This piece joins a two-jaw gripper to a robot's turning wrist. Take the wrist flange's face as the datum, forward positive.

- Wrist flange: 42 mm round, four M5 threads on a 31.5 mm circle, 23 mm bore.
- Jaw motor: 22 mm round, sits in that bore with its face level with the flange. It has a 6 mm shaft, an 8 mm pilot and four M3 threads on a 17 mm circle, turned 45° from the M5s.
- Two side plates carry the jaws. Their inner faces are 50.4 mm apart, and each has two M4 screws, 3 mm forward of the datum and 28 mm either side of the axis.
- Driven fully open, the motor's screw pushes back on a washer, 8.2 × 11 mm, that lies 8 mm forward of the datum: up to 1.6 kN.
- The wrist's fixed cover ends 3 mm behind the datum. A felt ring on it, 42 × 50 mm and 1.5 mm thick, rubs on this piece's back and keeps rain and grit out of the wrist.

The gripper lifts 3 kg, 230 mm ahead of the flange, in the rain. Make 30 a year.

Everything here must share one axis: wrist, motor and screw. I mill a plate of 6061-T6, 50.4 × 68 mm and 10 mm thick.

A recess in its back, 42 mm wide and 2 mm deep, centres it on the wrist flange. The rim round it clears the fixed cover by 1 mm and presses the felt by 0.5 mm. The motor's face rests on the same floor, and an 8 mm bore there takes its pilot. That leaves 8 mm of metal, which puts the front face where the washer needs it. The washer bears outside the bore's chamfer, from 9 to 11 mm, and presses with 1,600 / 31 = 52 MPa, well within the alloy.

The bore leaves a gap of 1 mm round the 6 mm shaft, which would let rain into the motor, and the washer lies too loosely to seal it. An O-ring of 6 × 1.2 mm closes it, greased and pushed down the bore onto the pilot before the screw goes on; the gap squeezes it by 15%. The ring is 8.4 mm across, so a chamfer of 0.5 mm opens the bore's front edge to 9 mm and leads it in uncut.

Four 5.5 mm holes for the wrist and four 3.4 mm holes for the motor go through this floor.

The 50.4 mm width sets the side plates' distance. Their M4 threads, 9 mm deep, lie in the middle of the plate's thickness and 6 mm from its ends.

The part in CadQuery (millimetres):

```python
"""Gripper base. Z points forward along the wrist's axis; the wrist flange's face, the brief's datum, lies at z = 177."""

import cadquery as cq

PITCH = {4: 0.7}  # ISO 261 coarse
CLEAR = {3: 3.4, 5: 5.5}  # ISO 273 medium
EDGE = 0.5  # lead-in chamfers

MOTOR_PILOT, MOTOR_SCREW_CIRCLE = 8, 17
FLANGE, FACE, FLANGE_SCREW_CIRCLE = 42, 177, 31.5  # ISO 9409-1 circle
BASE_HALF = 34
JAW_HALF, CRANK, PLAY = 20, 5, 0.2
FRAME_HALF = JAW_HALF + CRANK + PLAY


def tapped(point, size, depth):
    """A blind tapped hole that runs along -x from its point, drawn at the thread's major diameter."""
    r, core = size / 2, (size - PITCH[size]) / 2
    bottom = depth + 2 * PITCH[size]
    return (
        cq.Workplane("XY", origin=point)
        .polyline([(0, 0), (0, r), (-depth, r), (-depth, core), (-bottom, core), (-bottom - 0.6 * core, 0)])
        .close()
        .revolve(360, (0, 0), (1, 0))
    )


rear, front = 175, 185
widest = cq.selectors.RadiusNthSelector(-1)

base = (
    cq.Workplane("XY", origin=(0, 0, rear))
    .rect(2 * FRAME_HALF, 2 * BASE_HALF)
    .extrude(front - rear)
    .edges("|Z")
    .fillet(2)
)

# recess for the wrist flange
base = base.faces("<Z").workplane(origin=(0, 0, rear)).circle(FLANGE / 2).cutBlind(-(FACE - rear))
base = base.faces("<Z").edges(widest).chamfer(EDGE)

# its chamfer leads in the O-ring, 6 x 1.2, that seals the motor's shaft
base = base.faces(">Z").workplane(origin=(0, 0, front)).hole(MOTOR_PILOT + 0.03)
base = base.faces(">Z").edges(widest).chamfer(EDGE)

# flange screws and motor screws
base = (
    base.faces(">Z").workplane(origin=(0, 0, front))
    .polarArray(FLANGE_SCREW_CIRCLE / 2, 45, 360, 4)
    .hole(CLEAR[5])
)
base = (
    base.faces(">Z").workplane(origin=(0, 0, front))
    .polarArray(MOTOR_SCREW_CIRCLE / 2, 0, 360, 4)
    .hole(CLEAR[3])
)

# tapped holes in both sides
screw = tapped((FRAME_HALF, 28, 180), 4, 9)
for side in (screw, screw.mirror("YZ")):
    base = base.cut(side).cut(side.mirror("XZ"))

result = base
```
